Each of a drone's six arms is a 35 mm tube that must be gripped between two plates 44 mm apart, so that it neither slides nor turns, and can be released for repair. Measured from the tube's inner end, M4 bolts pass through both plates at 4.5 and 74.5 mm, 22 mm to either side of the axis, and the rotor lifts with up to 150 N at 774.5 mm; the tube has a 1.2 mm wall and a 3.1 mm hole in one side at 39.5 mm for an M3 × 4 locating screw, which must end within that wall, clear of the lead and hose inside. The next arms lie at 60°, which leaves 43 mm to each side at the inner end, and 1,800 are needed a year.

The rotor's lift tilts the clamp with 150 × 0.735 = 110 N m, and the two plates hold it with opposite forces along the arm of 110 / 0.044 = 2.5 kN. The clamp therefore carries a post at each bolt, 44 mm high and 9 mm wide, and a sleeve 79 mm long joins them.

One section serves the whole length, so the clamp is sawn from a 6061-T6 extrusion and then bored to 35.08 mm. A 3 mm slit runs through the sleeve and the posts on one side. The bolts that hold the plates close it onto the tube, and no separate clamp screws are needed.

Between the posts both sides are milled back to 20.3 mm from the axis. This saves mass and leaves a web that ties each post to its partner. The unslit side has an M3 thread at mid-length for the locating screw, which keeps the tube from turning. Its head sits on the milled face, so the screw ends 20.3 − 4 = 16.3 mm from the axis, flush with the inside of the tube. A small chamfer leads the tube in.

CAD program (build123d, mm):

```python
"""Root clamp. A slit sleeve with four bolt posts. Its webs hand the arm's moment to both plates."""

from collections import namedtuple
from build123d import *

TUBE_D = 35
TUBE_WALL = 1.2
TUBE_SEAT = TUBE_D + 0.08
TUBE_PEG_L = 4
TUBE_PEG_Y = TUBE_D / 2 - TUBE_WALL + TUBE_PEG_L
LEAD = 0.5  # lead-in chamfers
PITCH = {2.5: 0.45, 3: 0.5, 4: 0.7, 5: 0.8, 6: 1.0}
CLEAR = {2.5: 2.9, 3: 3.4, 4: 4.5, 5: 5.5, 6: 6.6}
FRAME_HALF = 22  # from the arm's axis to each plate
CLAMP_AT = (80, 150)
CLAMP_W, CLAMP_RING_D, CLAMP_POST, CLAMP_SLIT, CLAMP_BOLT_Y = 54, 40, 9, 3, 22
CLAMP_L = CLAMP_AT[1] - CLAMP_AT[0] + CLAMP_POST
INNER_TUBE_AT = CLAMP_AT[0] - CLAMP_POST / 2
Bore = namedtuple("Bore", "at along d depth tap tap_depth ream sink", defaults=(0, 0, False, 0))
X, Y, Z = Vector(1, 0, 0), Vector(0, 1, 0), Vector(0, 0, 1)


def rod(d, start, end, mode=Mode.ADD):
    start, end = Vector(start), Vector(end)
    add(Solid.make_cylinder(d / 2, (end - start).length, Plane(start, z_dir=end - start)), mode=mode)


def block(x0, x1, y0, y1, z0, z1, mode=Mode.ADD):
    add(Solid.make_box(x1 - x0, y1 - y0, z1 - z0, Plane((x0, y0, z0))), mode=mode)


def turned(profile, axis=Axis.Z, mode=Mode.ADD):
    """Revolves a profile of (radius, place along the axis)."""
    plane = Plane(axis.position, z_dir=axis.direction)
    section = Face(Wire.make_polygon([plane.from_local_coords((r, 0, z)) for r, z in profile]))
    revolve(section, axis, mode=mode)


def tapped(at, along, size, length, through=False):
    return Bore(at, along, size - PITCH[size], length + (0 if through else 3 * PITCH[size]), size, length)


def drill(*bores):
    for bore in bores:
        at, along = Vector(bore.at), Vector(bore.along)
        rod(bore.d, at - along, at + along * bore.depth, Mode.SUBTRACT)
        if bore.tap:
            rod(bore.tap, at - along, at + along * bore.tap_depth, Mode.SUBTRACT)
        if bore.sink:
            turned([(0, -1), (bore.sink / 2 + 1, -1), (0, bore.sink / 2)], Axis(at, along), Mode.SUBTRACT)


CLAMP_HOLES = [Bore((r - INNER_TUBE_AT, y, FRAME_HALF), -Z, CLEAR[4], 2 * FRAME_HALF) for r in CLAMP_AT for y in (-CLAMP_BOLT_Y, CLAMP_BOLT_Y)]
CLAMP_WAIST = TUBE_PEG_Y


def peg_thread(x, side):
    """For a screw that clocks a tube."""
    return tapped((x, side * TUBE_PEG_Y, 0), Y * -side, 3, TUBE_PEG_Y - TUBE_D / 2 + 0.2, through=True)


CLAMP_PEG = peg_thread(CLAMP_L / 2, -1)


def clamp_section(bore=TUBE_SEAT):
    with BuildSketch() as section:
        Circle(CLAMP_RING_D / 2)
        with GridLocations(CLAMP_W - CLAMP_POST, 0, 2, 1):
            Rectangle(CLAMP_POST, 2 * FRAME_HALF)
        fillet([v for v in section.vertices() if abs(Vector(v).length - CLAMP_RING_D / 2) < 0.01], 1)
        Circle(bore / 2, mode=Mode.SUBTRACT)
    return section.sketch.face()


section = clamp_section()
with BuildPart() as clamp:
    extrude(Plane.YZ * section, CLAMP_L)
    for y in (CLAMP_WAIST, -CLAMP_WAIST - CLAMP_POST):
        block(CLAMP_POST, CLAMP_L - CLAMP_POST, y, y + CLAMP_POST, -FRAME_HALF, FRAME_HALF, Mode.SUBTRACT)
    block(0, CLAMP_L, 0, CLAMP_W, -CLAMP_SLIT / 2, CLAMP_SLIT / 2, Mode.SUBTRACT)
    drill(*CLAMP_HOLES, CLAMP_PEG, Bore((CLAMP_L, 0, 0), -X, TUBE_SEAT, 1, sink=TUBE_SEAT + 2 * LEAD))

result = clamp.part
```
